The two arms of a pair of pliers turn on this pivot, which also locks the jaw setting. Measure from the front arm's outer face. That arm is 3.25 mm thick, with a hole 7.68 mm round and 5.98 mm across two flats, in which the pivot must not turn. The rear arm has a row of 7.8 mm round seats joined by 6.3 mm necks: the pivot must slide through them when its flats lie along the row, and stay trapped when they lie across it. Painted, the two arms stack to 8.66 mm and need 0.05 to 0.2 mm of play. Behind them goes a hardened washer, 1.5 mm thick, with a 5.2 mm bore countersunk at 90° to 7 mm, which has to stay on for good with nothing proud of it. The joint carries up to 4,100 N sideways, in damp and oil. At most 4 mm may stand in front; 50,000 a year.

A shouldered rivet does all of this in one piece. Its shoulder is 7.7 mm round, 0.1 mm free in a seat and 1.4 mm wider than the necks. Across the flats it is 6 mm, so it passes the necks with 0.3 mm to spare. Both sizes are 0.02 mm over the front arm's hole, for a press fit. A 0.3 mm lead-in starts the round sides, but it is turned at 7.7 mm and misses the flats. Left square, these would catch on the hole's edge, 0.01 mm too wide on each side. So their ends are chamfered by 0.1 mm: they enter the 5.98 mm hole at 5.8 mm, and the washer keeps 0.3 mm of seat there.

The shoulder is 8.79 mm long, leaving 0.13 mm of play over the painted arms. The washer seats on its end, so riveting cannot pinch the joint. The 5 mm tail is thinner than the flats, which gives the washer a seat all round, and it is spun out to 7 mm, flush in the countersink.

At this volume cold heading pays. 16MnCr5 takes a hard case on the shoulder while the tail, masked from it, stays soft enough to spin. Shear is low: 4,100 N over 41 mm² is 100 MPa. The domed head is 12.6 mm wide and 2.9 mm high, and zinc keeps off rust.

The part in FreeCAD (millimetres):

```python
"""Pivot. z = 0 is the underside of the head."""

import math

import FreeCAD as App
import Part
from FreeCAD import Vector

JAW_T = 8
FACE_Z, BACK_Z = 3.3, -JAW_T / 2  # behind the jaws
JOINT_GAP, COAT = 0.1, 0.015  # between the bare joint faces; on each face
END_PLAY = 0.13  # what the coated arms keep along the pivot
SEAT_D = 7.8
TRACK_H = 1.4
HEAD_D, HEAD_RIM, HEAD_DOME, HEAD_R = 12.6, 1.7, 1.2, 0.4
RINGS, RING_R, RING_DEPTH = (3.1, 4.4, 5.4), 0.2, 0.06  # concentric marks on the head
SHOULDER_D, FLATS, FLATS_R, LEAD_IN = SEAT_D - 0.1, 6, 0.5, 0.3
FLATS_LEAD_IN = 0.1  # small, to leave the washer its seat
SHOULDER_L = FACE_Z - BACK_Z + TRACK_H - JOINT_GAP + 4 * COAT + END_PLAY  # the washer seats on it, not on the arm
WASHER_T = 1.5
TAIL_D, SPUN_D = 5, 7  # the end that is spun flush into the washer

dome_r = ((HEAD_D / 2) ** 2 + HEAD_DOME**2) / (2 * HEAD_DOME)
dome_angle = math.asin(HEAD_D / 2 / dome_r)


def dome(fraction):
    """Point on the dome's profile, from the axis (0) to the rim (1)."""
    angle = fraction * dome_angle
    return dome_r * math.sin(angle), HEAD_RIM + HEAD_DOME - dome_r * (1 - math.cos(angle))


def double_d(diameter, flats, length):
    cylinder = Part.makeCylinder(diameter / 2, length)
    box = Part.makeBox(2 * diameter, flats, length, Vector(-diameter, -flats / 2, 0))
    body = cylinder.common(box).removeSplitter()
    corners = [
        edge
        for edge in body.Edges
        if abs(edge.CenterOfMass.z - length / 2) < 1e-6 and abs(edge.CenterOfMass.y) > flats / 4
    ]
    return body.makeFillet(FLATS_R, corners)


end_z = -SHOULDER_L - WASHER_T

# Domed head
x, z = dome(0.5)
bottom = Vector(0, 0, 0)
corner = Vector(HEAD_D / 2, 0, 0)
rim = Vector(HEAD_D / 2, 0, HEAD_RIM)
top = Vector(0, 0, HEAD_RIM + HEAD_DOME)
profile = Part.Wire(
    [
        Part.makeLine(bottom, corner),
        Part.makeLine(corner, rim),
        Part.Arc(rim, Vector(x, 0, z), top).toShape(),
        Part.makeLine(top, bottom),
    ]
)
head = Part.Face(profile).revolve(Vector(0, 0, 0), Vector(0, 0, 1), 360)
rim_edges = [
    edge
    for edge in head.Edges
    if not edge.Degenerated
    and isinstance(edge.Curve, Part.Circle)
    and abs(edge.Curve.Radius - HEAD_D / 2) < 1e-6
]
head = head.makeFillet(HEAD_R, rim_edges)
for radius in RINGS:
    x, z = dome(2 * radius / HEAD_D)
    ring = Part.makeTorus(x, RING_R, Vector(0, 0, z + RING_R - RING_DEPTH))
    head = head.cut(ring)

# Flatted shoulder, with a lead-in on its round sides and a smaller one on its flats
lead_in_r = SHOULDER_D / 2 - LEAD_IN
lead_in = Part.makeCone(lead_in_r, lead_in_r + SHOULDER_L, SHOULDER_L, Vector(0, 0, -SHOULDER_L))
shoulder = double_d(SHOULDER_D, FLATS, SHOULDER_L).translated(Vector(0, 0, -SHOULDER_L))
end_face = min(shoulder.Faces, key=lambda face: face.CenterOfMass.z)
shoulder = shoulder.makeChamfer(FLATS_LEAD_IN, end_face.Edges).common(lead_in)

# Tail, spun out to a cone of 90 degrees
spun_l = (SPUN_D - TAIL_D) / 2
spun = Part.makeCone(SPUN_D / 2, TAIL_D / 2, spun_l, Vector(0, 0, end_z))
tail = Part.makeCylinder(TAIL_D / 2, WASHER_T - spun_l, Vector(0, 0, end_z + spun_l))

result = head.multiFuse([shoulder, tail, spun]).removeSplitter()
Part.show(result)
```
